- 24 of these stand in a ring and carry 1250 A from a fixed carrier to a sliding copper cylinder, in SF6. At a fault each sees 3.3 kA peak.
- Radii are from the cylinder's axis, heights from the carrier's shoulder.
- Carrier: a neck of radius 33 mm up to 22 mm, then a comb up to 28 mm. Its slots are 5.3 mm wide, with floors at radius 31.5 mm and floor corners rounded 1.6 mm.
- Cylinder: radius 30 mm. In some rings it leaves the fingers and returns, with an end bevelled down to radius 28.5 mm.
- Surrounding shield: bore radius 39.5 mm; a lip at 40.3 mm, open to radius 33 mm.
- A leaf spring, 32 mm long and 5 mm wide, lies between finger and shield and needs 2 mm of height. Its crest is at 20 mm, and each end presses with 20 to 40 N.
- Life 10,000 operations; 144,000 fingers a year.

At 144,000 a year the outline has to come from a press, so the finger is fine-blanked from 5 mm copper strip. That leaves 0.3 mm of play in the slot. The two contact pads lie on the cut edge, which fine-blanking leaves smooth and square, so they need no milling. The finger is tumbled to take off the burr, then silvered.

One pad sits on the neck at radius 33 mm, the other on the cylinder at 30 mm. The web between them is 4.2 mm deep: 1250 / 24 / 21 mm² = 2.5 A/mm².

The web's inner edge is at radius 33.3 mm. It clears the slot's rounded corners, which end at 33.1 mm, and stays 0.3 mm off the neck. When the cylinder leaves, the finger sinks until the web lands on the neck's end at 22 mm. That is 2 mm past the spring's crest, so the spring can't tip it further. The free pad sinks about 0.5 mm, and the returning bevel still gets under it.

Two lugs, 1.2 mm high and 33 mm apart, keep the spring in place.

CAD program (FreeCAD, mm):

```python
"""Contact finger."""

import math

import FreeCAD as App
import Part
from FreeCAD import Vector

JACKET_D = 60
NECK_D = 66
FINGER_T = 5
FINGER_L = 40
WEB_R, BACK_R, LUG_R = NECK_D / 2 + 0.3, 37.5, 38.7  # the web lands on the neck once the cylinder has left
FINGER = [(LUG_R, 0.3, 1), (NECK_D / 2, 0.3, 2), (NECK_D / 2, 5.5, 3), (WEB_R, 7, 3), (WEB_R, 28.5, 1), (JACKET_D / 2, 31.5, 2), (JACKET_D / 2, 36, 3),
          (32.5, FINGER_L, 1.5), (LUG_R, FINGER_L, 1), (LUG_R, 36.5, 0.6), (BACK_R, 36.5, 0.4), (BACK_R, 3.5, 0.4), (LUG_R, 3.5, 0.6)]


def outline(rows, y):
    """A face at y through the rows' corners, each rounded to its row's radius."""
    corners = [Vector(u, y, v) for u, v, radius in rows]
    arcs = []
    for i, (u, v, radius) in enumerate(rows):
        corner = corners[i]
        back = (corners[i - 1] - corner).normalize()
        ahead = (corners[(i + 1) % len(rows)] - corner).normalize()
        half = back.getAngle(ahead) / 2
        setback = radius / math.tan(half)
        middle = (back + ahead).normalize() * (radius / math.sin(half) - radius)
        arcs.append((corner + back * setback, corner + middle, corner + ahead * setback))

    edges = []
    for i, (start, middle, end) in enumerate(arcs):
        edges.append(Part.LineSegment(arcs[i - 1][2], start).toShape())
        edges.append(Part.Arc(start, middle, end).toShape())
    return Part.Face(Part.Wire(edges))


finger = outline(FINGER, -FINGER_T / 2).extrude(Vector(0, FINGER_T, 0))

result = finger
Part.show(result)
```
